Cover for the chamber of a benchtop UV curing unit; it must stop 365 nm light. Sizes are from the hinge axis and middle, lid shut.
- Chamber edge: 425 mm forward and 213 mm to each side, with foam just inside. The lid lands on the front edge.
- Hinge: a 22 mm bar, 431.6 mm long, with a 2.1 mm slit from 4 mm behind the axis to its front. Three cone-pointed M5 screws rise into the slit 4 mm forward, at the middle and 186 mm either side.
- Stop arms: 4 mm thick, at both ends of the bar, blocking the slit up to 6 mm forward.
- Handle: 390 mm forward, with a 43 x 88 mm dish sunk through the lid and two M4 screws 99 mm apart.
- Nitrogen, up to 95 l/min, leaves at the right rear corner.
- Open, it takes a 40 N shove at the handle.
- Quantity: 40 a year.

A flat metal sheet blocks the light and needs no bends, so the lid is laser cut from 2 mm 6061 and painted. At 431 x 431.6 mm it laps the chamber's edge by 2 mm in front and 2.8 mm at the sides.

The shove bends it most where it leaves the bar: 40 x 380/(407 x 2²/6) = 56 MPa, against about 275. That counts on the slit gripping the whole width. The load could gather at the three screws, which is why I take 6061 rather than a softer sheet.

Those screws lock in 4 mm countersinks on the underside, so the lid cannot slide out of the slit. The rear 15 mm, countersinks included, is masked and stays free of paint: the slit leaves only 0.1 mm, and a coat on both faces can take more.

A notch of 44 x 24.8 mm at the right rear lets the nitrogen out and clears that side's stop arm. How much stray UV leaves there too is to be tested. The left corner needs only 10.5 x 4.4 mm for its arm. The 44 x 89 mm opening leaves 0.5 mm round the dish.

CAD program (CadQuery, mm):

```python
"""Lid. The origin is 117 mm forward of the hinge axis, on the lid's underside; +x is forward, +y to the right."""

import cadquery as cq

HINGE_X = -117
LID_T = 2
LID_Y = 215.8
LID_REAR = -121
LID_FRONT = 310
STOP_NOTCH = (10.5, 4.4)
LID_NOTCH_X, LID_NOTCH_Y = -77, 191
LID_SCREW_X = HINGE_X + 4
LID_SCREW_Y = 186
LID_SEAT_D = 4
LID_SEAT_HOLE = 2
HANDLE_X = 273
HANDLE_PITCH = 99
DISH = (40, 85, 11)
DISH_WALL = 1.5
DISH_CORNER = 8
CLEAR = {2: 2.4, 3: 3.4, 4: 4.5, 5: 5.5, 8: 9}
SIDES = (1, -1)

LID_SEATS = [(LID_SCREW_X, k * LID_SCREW_Y) for k in (-1, 0, 1)]
HANDLE_SCREWS = [(HANDLE_X, y * HANDLE_PITCH / 2) for y in SIDES]

stop_notch = (
    cq.Workplane("XY", origin=(LID_REAR, -LID_Y, 0))
    .rect(*STOP_NOTCH, centered=False)
    .extrude(LID_T)
)
dish_opening = (
    cq.Workplane("XY", origin=(HANDLE_X, 0, 0))
    .rect(DISH[0] + 2 * DISH_WALL + 1, DISH[1] + 2 * DISH_WALL + 1)
    .extrude(LID_T)
    .edges("|Z")
    .fillet(DISH_CORNER + DISH_WALL)
)

lid = (
    cq.Workplane("XY")
    .polyline([(LID_REAR, -LID_Y), (LID_FRONT, -LID_Y), (LID_FRONT, LID_Y), (LID_NOTCH_X, LID_Y), (LID_NOTCH_X, LID_NOTCH_Y), (LID_REAR, LID_NOTCH_Y)])
    .close()
    .extrude(LID_T)
    .edges("|Z")
    .fillet(1.5)
    .cut(stop_notch)
    .cut(dish_opening)
)
lid = (
    lid.faces("<Z")
    .workplane(origin=(0, 0, 0))
    .pushPoints(HANDLE_SCREWS)
    .hole(CLEAR[4])
)
lid = (
    lid.faces("<Z")
    .workplane(origin=(0, 0, 0))
    .pushPoints(LID_SEATS)
    .cskHole(LID_SEAT_HOLE, LID_SEAT_D, 90)
)

result = lid
```
